For the first moving segment of a toy finger: one piece that takes the straightening band of the joint behind it and anchors the band of the joint ahead.
- Datum: axis of the rear joint; x to the fingertip, z to the back. The segment curls 65° toward the palm.
- Seat on the segment's bone: top at z = 1, underside at z = −1, mortise 8.2 × 2.2 mm from x = 6 to 14.
- Rear band, pulling backward: seat at (−2.9, 6.2). Front band, pulling forward: seat at (18, 4.3). Both are 1.5 mm square and pull up to 4 N.
- The nose of the bone behind, 2 mm thick, ends at x = 1.5 and turns about the datum.
- Cover plates above, on the finger's middle line: underside at z = 13 from x = −10 to 5.5, and at z = 9 from x = 9.8 to 27.
- Film below at z = −5.6; cheeks 9.5 mm apart; next spine from x = 30.
- 20,000 a year.

Two bands pull this piece in opposite directions, and one seat lies behind the joint, over another segment's bone. So the shape is a small body on the bone with a horn reaching back over the axis.

It is laser-cut from 2 mm plywood with the grain along the finger. The horn's underside is at z = 1.4 over the nose and 2.2 at the axis. The nose's corner turns on a radius of √(1.5² + 1²) = 1.8 mm, so it clears. The horn's neck is 3.2 mm deep there. With 4 N acting 2.4 mm above its middle, bending and pull together give about 3.5 MPa.

The rear band drops into a hook that opens forward. The front band lies behind a post at x = 18, under a 1.5 mm lip. Horn and post rise to the cover plates at z = 13 and 9, which helps keep the piece down. An 8 mm tab through the bone, notched underneath for a locking band, ends at z = −3.9, clear of the film.

The part in build123d (millimetres):

```python
"""Finger first spine, drawn flat about the rear joint's axis: y here is the brief's z, and the thickness, along z here, lies across the finger."""

from math import cos, radians, sin, sqrt
from build123d import *

MDF = 3  # up to 0.2 over or under
PLY = 2
NECK = 1.2  # depth of the notch in which a band lies
GROOVE = 1.5
TAB_HEAD = 1.4
TAB_R = 1.2
PEG_Z = -10.5
FIRST_LONG = 41
BONE_START = 3.5
MORTISE = (6, 14)
TOP = 9
HUMP = 13
BASE_TOP = -MDF - PEG_Z
BASE_REAR = -32.5
RETURN_HOOK = {"first": (-2.9, 6.2), "middle": (-7.5, 4.6), "end": (-7.5, 5.2)}
RETURN_LONG = {"first": 17.2, "middle": 15.5, "end": 13.4}
RETURN_POST_Z = 4.3
HORN_HOOK = [(4.5, 0.8), (1.8, -0.8), (0, -0.8), (0, 1.2), (2, 1.7)]  # about the hook
HORN_BACK = 3.3
HORN_UNDER = [(-2.4, 1.4), (-1.2, 2.2, 1), (1.5, 2.2, 1), (BONE_START, PLY / 2)]  # clears the nose of the bone before it
CATCH = [(-1.5, 5.6), (0, 5.3), (0, 3.2)]
CATCH_LONG = 3.2
SPINE_BACK = {"base": [(-25, 3.2), (-25, BASE_TOP), (BASE_REAR + 1, BASE_TOP), (BASE_REAR + 1, PLY / 2)], "first": [(12, 3.2), (8, 6.5)],
              "middle": [(20, 3.2), (20, HUMP), (14, HUMP), (8, 6.5)], "end": [(21, PLY / 2), (21, 4, 2), (8, 6.5)]}


def turned(point, angle, about=(0, 0)):
    x, y, a = point[0] - about[0], point[1] - about[1], radians(angle)
    return (about[0] + x * cos(a) - y * sin(a), about[1] + x * sin(a) + y * cos(a), *point[2:])


def placed(points, at, angle=0):
    return [turned((at[0] + p[0], at[1] + p[1], *p[2:]), angle, at) for p in points]


def outline(points, mode=Mode.ADD):
    with BuildLine(Plane.XY, mode=Mode.PRIVATE) as edge:
        FilletPolyline([p[:2] for p in points], radius=[p[2] if len(p) > 2 else 0 for p in points], close=True)
    make_face(edge.edges(), mode=mode)


def tab(at, width, through, angle=0, necks=(-1, 1), head=TAB_HEAD):
    """A tab that points to +y, passes through a sheet, and is notched beyond it for a band."""
    sides = []
    for side in (-1, 1):
        x, neck = side * width / 2, side * (width / 2 - NECK)
        notch = [(x, through), (neck, through), (neck, through + GROOVE), (x, through + GROOVE)] if side in necks else []
        sides.append([(x, -1), *notch, (x, through + GROOVE + head, TAB_R)])
    outline(placed([*sides[0], *reversed(sides[1])], at, angle))


def tenon(mortise):
    """Passes through the bone, and is banded beneath it"""
    tab((sum(mortise) / 2, PLY / 2), mortise[1] - mortise[0], PLY, 180)


def return_post(segment):
    """Where the band of a segment's joint holds on, seen from that joint's peg."""
    x, z = RETURN_HOOK[segment]
    return (x - sqrt(RETURN_LONG[segment] ** 2 - (z - RETURN_POST_Z) ** 2), RETURN_POST_Z)


def spine_horn(segment):
    x = RETURN_HOOK[segment][0]
    return [*placed(HORN_HOOK, RETURN_HOOK[segment]), (x + HORN_HOOK[-1][0], HUMP), (x - HORN_BACK, HUMP, 1), (x - HORN_BACK, HORN_UNDER[0][1], 1), *HORN_UNDER]


def spine_catch(next_segment, peg_u, top=BASE_TOP):
    return placed([(CATCH_LONG, PLY / 2), (CATCH_LONG, top, 1), (CATCH[0][0], top), *CATCH], (peg_u + return_post(next_segment)[0], 0))


with BuildPart() as spine:
    with BuildSketch():
        outline([*spine_horn("first"), *spine_catch("middle", FIRST_LONG, TOP), *SPINE_BACK["first"]])
        tenon(MORTISE)
    extrude(amount=PLY)

result = spine.part
```
